Inside the top of a home battery's steel shell, 672 x 347 mm with 33.5 mm corners, a ledge must carry the lid's foam seal and the threads for lid and handles. Taking the centre of the case as datum, with x lengthways, twelve M4 lid screws stand at (±94, ±165), (±284, ±165) and (±327.5, ±120) mm and four M6 handle screws at (±306, ±71) mm, in closed rivet nuts with 6 and 9 mm bodies; each handle screw pulls up with 475 N, and a bracket under each end of the ledge takes that to the wall. The finished cell rows are lowered through it afterwards and fill 308 mm of width and x = -295 to 225 mm, the joint must keep IP55, and the yearly need is 100,000.

A foam seal wants an unbroken flat face, so the ledge is a single ring of 2 mm DC01. One stroke of a compound die cuts it, which fixes the lid holes to the outline.

Outside it measures 671.8 x 346.8 mm, 0.1 mm a side less than the shell, for welding. The opening is 592 x 314 mm. That lets the rows pass with 3 mm at each side and 1 mm at the end where they reach furthest.

What remains is a band 16.4 mm wide along the sides and 39.9 mm at the ends. The side screws stand near the middle of their band, 8 mm from its inner edge, so the foam can run past them on both sides. The wide ends hold the handle screws.

Twelve 6 mm holes and four 9 mm holes take the rivet nuts, which need no access from below. The 9 mm holes are drilled through ring and brackets together after welding, so that one nut clamps both.

The model, in build123d:

```python
"""Rim."""

from build123d import *

length = 675
width = 350
corner = 35
sheet, plate = 1.5, 2
fit = sheet + 0.1  # from the wall's outside to what is welded into it
rim_opening = ((592, 314), 12)
lid_nut_d = 6
handle_nut_d = 9
screw_inset = 10
lid_screws = [(x, s * (width / 2 - screw_inset)) for s in (-1, 1) for x in (-284, -94, 94, 284)]
lid_screws += [(s * (length / 2 - screw_inset), y) for s in (-1, 1) for y in (-120, 120)]
handle_x = 306
leg_y = 71


def level(z):
    return Plane.XY.offset(z)


def drill(places, d, z0, z1, taper=0):
    with BuildSketch(level(z0)) as holes:
        with Locations(*places):
            Circle(d / 2)
    extrude(holes.sketch, z1 - z0, taper=taper, mode=Mode.SUBTRACT)


def flat(size, r, t, window=None, holes=()):
    """A rounded rectangle of sheet, with a (size, radius) window and (places, diameter) holes."""
    with BuildPart() as p:
        with BuildSketch():
            RectangleRounded(*size, r)
            if window:
                RectangleRounded(*window[0], window[1], mode=Mode.SUBTRACT)
        extrude(amount=t)
        for places, d in holes:
            drill(places, d, 0, t)
    return p.part


handle_screws = [(x, y) for x in (-handle_x, handle_x) for y in (-leg_y, leg_y)]
rim = dict(size=(length - 2 * fit, width - 2 * fit), r=corner - fit, t=plate, window=rim_opening,
           holes=[(lid_screws, lid_nut_d), (handle_screws, handle_nut_d)])

result = flat(**rim)
```
